The visible upper body of a female robot figure, from waist to neck: smooth, glossy, without seams. Datum: waist plane and neck axis; front is -y.

- It rests on a skirt top of 228 x 180 mm, located by three heads, 16 mm across and 6 high, at (±92, -14) and (0, 70).
- It is lowered over a frame that reaches up to 73 mm to the side, 52 forward and 54 back.
- Inside each shoulder a steel plate has its outer face at x = ±162. Two 13.9 mm sleeves per side pass outward at y = -3, z = 210 and 246. They carry the arms.
- A 66 mm flange turns on the neck axis at z = 371 to 379.
- Four frame screws at x = ±54, z = 212 and 244 are driven from behind; a cover closes that opening. It carries an emergency stop button, and is held by M5 screws at x = ±82, z = 140 and 260.
- A sensor looks out in front at z = 32 through two 8.8 mm barrels, 25 mm apart, dipped 25 degrees.
- It bears itself, a collar and a chest frame that are glued on, the cover with blows on its stop button, and casual pushes.
- 200 a year.

A seamless hollow body at 200 a year points to rotational moulding. I use PA6 with a 3 mm wall, moulded closed; the openings are routed and the shell is painted.

The shoulders end in flats at x = ±165, so the wall lies flat on the steel plates, and 14 mm holes let the sleeves through. The arms' load stays in the metal.

The waist opening is 156 x 112 mm, just enough to pass the frame, and leaves a floor to stand on. Three 17 mm holes drop over the locating heads. Their 1 mm of play lets the body be centred on the neck, where a 76 mm opening leaves 5 mm all round the turning flange.

At the back an opening of 140 x 160 mm gives a driver a straight way to the four screws. Four 7.2 mm holes beside it take rivet nuts for the cover. Two 9 mm holes in front, dipped 25 degrees, fit the sensor's barrels.

The part in CadQuery (millimetres):

```python
"""Torso. Here z counts from the floor, so the waist plane lies at z = 892."""

import math
from functools import cache
from itertools import accumulate
import cadquery as cq

WALL = 3
WAIST_Z = 892
NECK_TOP = 1266
WAIST_OPENING = (156, 112, 12)
WAIST_SCREWS = ((-92, -14), (92, -14), (0, 70))
BUSH_D = 16
BUSH_PLAY = 1
COVER_REACH = 60
RIVET_HOLE = 7.2
BACK_OPENING = (140, 160, 12)
BACK_Z = 1092
BACK_SCREWS = [(x, BACK_Z + z) for x in (-82, 82) for z in (-60, 60)]
TORSO = ((WAIST_Z, 110, 87, 2.4), (930, 116, 91, 2.4), (975, 131, 98, 2.45), (1020, 149, 105, 2.5), (1060, 163, 109, 2.55), (1110, 170, 110, 2.6),
         (1150, 167, 105, 2.6), (1175, 158, 98, 2.55), (1195, 143, 88, 2.5), (1213, 117, 75, 2.4), (1227, 84, 60, 2.2), (1236, 58, 50, 2),
         (1248, 47, 46, 2), (NECK_TOP, 45, 45, 2))
NECK_HOLE = 76
EYE_D, EYE_GAP, EYE_Z = 9, 25, 924
EYE_DIP = 25  # the beam meets a table's top 250 ahead of the skirt's hem, and a chair's seat 900 ahead; the hem lies 215 ahead of the neck axis
SHOULDER_X = 165
SHOULDER_Y, YOKE_Z, SHOULDER_SCREWS = -3, 1120, ((0, 18), (0, -18))
SLEEVE_NOSE = 14


def eased(rows, steps):
    """A function of 0..1 that runs smoothly through the rows, and never overshoots them."""
    rates = [[(v - u) / h for u, v in zip(a, b)] for a, b, h in zip(rows, rows[1:], steps)]
    slopes = [rates[0], *([2 * p * q / (p + q) if p * q > 0 else 0 for p, q in zip(a, b)] for a, b in zip(rates, rates[1:])), rates[-1]]
    marks = [0, *accumulate(steps)]

    def row(s):
        k = max([0] + [i for i, m in enumerate(marks[:-1]) if m <= s * marks[-1]])
        t, h = (s * marks[-1] - marks[k]) / steps[k], steps[k]
        return [(1 + 2 * t) * (1 - t) ** 2 * a + t * (1 - t) ** 2 * h * p + t * t * (3 - 2 * t) * b + t * t * (t - 1) * h * q
                for a, b, p, q in zip(rows[k], rows[k + 1], slopes[k], slopes[k + 1])]
    return row


@cache
def profile(rows):
    rows = [(*r, 0, 0, 0)[:7] for r in rows]
    return eased(rows, [math.hypot(b[0] - a[0], max(abs(b[1] - a[1]), abs(b[2] - a[2]))) for a, b in zip(rows, rows[1:])])


def level(rows, z):
    """Where between 0 and 1 the rows reach height z."""
    low, high = 0, 1
    for _ in range(30):
        middle = (low + high) / 2
        low, high = (middle, high) if profile(rows)(middle)[0] < z else (low, middle)
    return low


def spot(rows, s, angle):
    """A point of the surface; the angle counts from the front toward +x."""
    z, a, b, n, x, y, train = profile(rows)(s)
    u, v = math.sin(math.radians(angle)), -math.cos(math.radians(angle))
    k = (abs(u) ** n + abs(v) ** n) ** (-1 / n)
    return cq.Vector(x + a * u * k, y + (b + train * (v > 0)) * v * k, z)


def normal(rows, s, angle):
    return (spot(rows, s, angle + 0.5) - spot(rows, s, angle - 0.5)).cross(spot(rows, s + 0.002, angle) - spot(rows, s - 0.002, angle)).normalized()


def tangent(rows, angle, z):
    """The plane that touches the surface there, with its normal outward."""
    s = level(rows, z)
    out = normal(rows, s, angle)
    return cq.Plane(spot(rows, s, angle), cq.Vector(0, 0, 1).cross(out), out)


def angle_at(rows, x, z):
    _, a, _, n, *_ = profile(rows)(level(rows, z))
    return math.degrees(math.atan2(x / a, (1 - abs(x / a) ** n) ** (1 / n)))


def front(rows, x, z):
    return tangent(rows, angle_at(rows, x, z), z)


def rear(rows, x, z):
    return tangent(rows, 180 - angle_at(rows, x, z), z)


def ring(points):
    return cq.Wire.assembleEdges([cq.Edge.makeSpline(points, periodic=True, parameters=list(range(len(points) + 1)))])


def round_about(count=32):
    """Even angles all round, from the back."""
    return [185 + 360 * k / count for k in range(count)]


def skin(rows, inset=0, count=40, around=32):
    """The smooth solid through the rows, or the one that lies inset inside it; its ends stay level."""
    rings = []
    for k in range(count + 1):
        points = []
        for angle in round_about(around):
            out = normal(rows, k / count, angle)
            if k in (0, count):
                out = cq.Vector(out.x, out.y, 0) * (1 / (1 - out.z ** 2))
            points.append(spot(rows, k / count, angle) - out * inset)
        rings.append(ring(points))
    return cq.Solid.makeLoft(rings)


def slab(x=1000, y=1000, z0=-1000, z1=2000):
    return cq.Workplane("XY", origin=(0, 0, z0)).box(2 * x, 2 * y, z1 - z0, centered=(True, True, False))


def shoulder_seat(side):
    """The flat that an arm is bolted to: z outward, y up."""
    return cq.Plane((side * SHOULDER_X, SHOULDER_Y, YOKE_Z), (0, side, 0), (side, 0, 0))


EYE_SEAT = cq.Plane((0, front(TORSO, EYE_GAP / 2, EYE_Z).origin.y, EYE_Z), (1, 0, 0),
                    (0, -math.cos(math.radians(EYE_DIP)), -math.sin(math.radians(EYE_DIP))))
BACK_PLANE = cq.Plane((0, rear(TORSO, 0, BACK_Z).origin.y + 5, BACK_Z), (1, 0, 0), (0, -1, 0))
BACK_SEATS = [rear(TORSO, x, z) for x, z in BACK_SCREWS]


def torso_body(inset=0):
    block = slab(SHOULDER_X - inset, z0=WAIST_Z + inset, z1=NECK_TOP - inset) if inset else slab(SHOULDER_X)
    return cq.Workplane(obj=skin(TORSO, inset)).intersect(block)


def rounded(width, height, radius):
    return cq.Sketch().rect(width, height).vertices().fillet(radius).reset()


def drill(body, plane, d, depth, points=((0, 0),)):
    """Holes through the body, as deep on either side of the plane."""
    return body.cut(cq.Workplane(plane).workplane(offset=depth).pushPoints(points).circle(d / 2).extrude(-2 * depth))


waist = (
    cq.Workplane("XY", origin=(0, 0, WAIST_Z))
    .placeSketch(rounded(*WAIST_OPENING).push(WAIST_SCREWS).circle((BUSH_D + BUSH_PLAY) / 2))
    .extrude(WALL + 1, both=True)
)
back = cq.Workplane(BACK_PLANE).placeSketch(rounded(*BACK_OPENING)).extrude(COVER_REACH)

torso = torso_body().cut(torso_body(WALL)).cut(waist).cut(back)
torso = drill(torso, cq.Plane.XY((0, 0, NECK_TOP)), NECK_HOLE, WALL + 1)
for side in (1, -1):
    torso = drill(torso, shoulder_seat(side), SLEEVE_NOSE, WALL + 1, SHOULDER_SCREWS)
for seat in BACK_SEATS:
    torso = drill(torso, seat, RIVET_HOLE, WALL + 1)
torso = drill(torso, EYE_SEAT, EYE_D, 3 * WALL, [(side * EYE_GAP / 2, 0) for side in (1, -1)])

result = torso
```
